This upright plate carries one end of a laser engraver's gantry along a rail centred 42 mm above the table. Measured from the truck's middle (rear positive) and the table, it holds 24 mm wheels on M5 axles at ±26, 67 high, and at ±26, 17 high on eccentrics with 7.8 mm bosses and 0.75 mm offset; a NEMA 17 motor at 0, 93; a 15 x 30 mm beam at 33, 99 with M5 threads 7.5 mm above and below centre and a 14 mm wide belt clamp above it; M3 controller standoffs at -42 (25 and 49) and 31 (33 and 49); an M2 home switch near the rear edge at 39; a motor lead at 44, 88 and a cable tie at 50.5, 106. At each end of the beam the carriage's 4 mm back plate stops against the inner face, 45 to 49 mm behind the middle. Travel ends against feet that have a 15 mm deep cross rail in front of them, the beam pushes sideways with 1.7 N and should move under 0.1 mm, and 6,000 are needed a year for both ends.

The length follows from the stops. The wheels reach 38 mm from the middle and the cross rail takes 15 mm, so edges at 56 mm touch the feet while the wheels are still 3 mm clear.

I cut the plate by laser from 4 mm black acrylic. As a cantilever 57 mm high and 88 mm wide it bends 0.07 mm under 1.7 N. A 3 mm sheet would bend 0.17 mm.

The eccentrics turn in 8 mm holes set 0.75 mm outside their axles. The switch holes are 3.1 mm for M2 screws, so the trip point can be shifted about half a millimetre each way. Above the beam a 14 mm ear backs the belt clamp, over a 7 x 3 mm slot for the belt. A 5 x 11 mm slot passes the motor lead with its plug.

One outline serves both ends, and the right one leaves the controller's holes empty.

The part in CadQuery (millimetres):

```python
"""End plate. One plate for both ends: the right one leaves the controller's holes empty."""

import cadquery as cq

CORE_Z = 7.5  # screw cores above and below the rail's centre
DIE_R = 0.4
SIDE_Z = 42
PLATE_T, PLATE_R = 4, 2  # black acrylic plates and their corner radius
BEAM_Z = 99
BEAM_BACK = 33  # beam behind the middle of the trucks
M3_CLEAR = 3.4
M5_CLEAR = 5.3
CLAMP_W = 14
CLAMP_ABOVE = 13
BELT_SLOT, BELT_SLOT_UP = (7, 3), 6  # in feet and end plates, above the clamp's screw
AXLE_OFF = 25  # axles above and below a rail's centre
ECCENTRIC_OFFSET = 0.75
ECCENTRIC_HOLE = 8
TRUCK_HALF, TRUCK_LOW, TRUCK_TOP = 56, 10, 114
WING_END, WING_TOP, TRUCK_CHAMFER = -32, 67, 14
TRUCK_AXLE = 26
TRUCK_MOTOR_Z = 93
TRUCK_LEAD, LEAD_SLOT = (44, 88), (5, 11)  # passes the right motor's plug
TRUCK_TIE, TIE_SLOT = (50.5, 106), (3, 4)  # the strap crosses the inner face 2 behind the strip, 45 to 49 from the middle, that the carriage's back plate stops on
TRUCK_SWITCH_Z = 39
MOTOR_PITCH = 31
PILOT_HOLE = 22.3
SWITCH_PITCH = 9.5
SWITCH_TRIP = 9.14  # the lever's tip stands 11.21 high at rest, trips here and may go down to 8.31
SWITCH_OVERRUN = 0.7  # from tripping to the hard stop; homing at 25 mm/s and 1000 mm/s2 needs 0.36, with 2 ms of delay
SWITCH_BACK = SWITCH_TRIP - SWITCH_OVERRUN  # its holes from the plate's edge
SWITCH_HOLE = 3.1
CONTROLLER_AT = (-1, 45)
CONTROLLER_HOLES = [(-41, -20), (-41, 4), (32, -12), (32, 4)]  # the lower nuts leave a spanner 13 of room round each eccentric's axis


def square(pitch, at=(0, 0)):
    return [(at[0] + i * pitch / 2, at[1] + j * pitch / 2) for i in (-1, 1) for j in (-1, 1)]


def clamp_ear(x, rail_z):
    """The ear that a belt clamp presses on, from the rail's centre up."""
    return (
        cq.Workplane("XY", origin=(x, rail_z, 0))
        .box(CLAMP_W, CORE_Z + CLAMP_ABOVE, PLATE_T, centered=(True, False, False))
    )


def rounded_slot(at, size, radius):
    """A cutter through the plate with rounded corners."""
    return cq.Workplane("XY").center(*at).rect(*size).extrude(PLATE_T).edges("|Z").fillet(radius)


STANDOFFS = [(CONTROLLER_AT[0] + x, CONTROLLER_AT[1] + y) for x, y in CONTROLLER_HOLES]
TRUCK_SWITCH_HOLES = [(TRUCK_HALF - SWITCH_BACK, TRUCK_SWITCH_Z + k * SWITCH_PITCH / 2) for k in (-1, 1)]

a, low, c = TRUCK_HALF, TRUCK_LOW, TRUCK_CHAMFER
corners = [
    (-a, low + c), (c - a, low), (a - c, low), (a, low + c), (a, TRUCK_TOP),
    (WING_END, TRUCK_TOP), (WING_END, WING_TOP), (-a, WING_TOP),
]
ear_corners = cq.selectors.BoxSelector(
    (BEAM_BACK - CLAMP_W / 2 - 1, TRUCK_TOP - 1, -1),
    (BEAM_BACK + CLAMP_W / 2 + 1, BEAM_Z + CORE_Z + CLAMP_ABOVE + 1, PLATE_T + 1),
)
plate = (
    cq.Workplane("XY")
    .polyline(corners).close()
    .extrude(PLATE_T)
    .edges("|Z").fillet(PLATE_R)
    .union(clamp_ear(BEAM_BACK, BEAM_Z))
    .edges("|Z").edges(ear_corners).fillet(1)
)

plate = (
    plate.faces(">Z").workplane(origin=(0, 0, 0))
    .pushPoints([(BEAM_BACK, BEAM_Z + k * CORE_Z) for k in (-1, 1)]).hole(M5_CLEAR)
    .pushPoints([(0, TRUCK_MOTOR_Z)]).hole(PILOT_HOLE)
    .pushPoints(square(MOTOR_PITCH, (0, TRUCK_MOTOR_Z))).hole(M3_CLEAR)
    .pushPoints([(k * TRUCK_AXLE, SIDE_Z + AXLE_OFF) for k in (-1, 1)]).hole(M5_CLEAR)
    .pushPoints([(k * (TRUCK_AXLE + ECCENTRIC_OFFSET), SIDE_Z - AXLE_OFF) for k in (-1, 1)]).hole(ECCENTRIC_HOLE)
    .pushPoints(STANDOFFS).hole(M3_CLEAR)
    .pushPoints(TRUCK_SWITCH_HOLES).hole(SWITCH_HOLE)
    .cut(rounded_slot((BEAM_BACK, BEAM_Z + CORE_Z + BELT_SLOT_UP), BELT_SLOT, DIE_R))
    .cut(rounded_slot(TRUCK_LEAD, LEAD_SLOT, 1))
    .cut(rounded_slot(TRUCK_TIE, TIE_SLOT, DIE_R))
)

result = plate
```
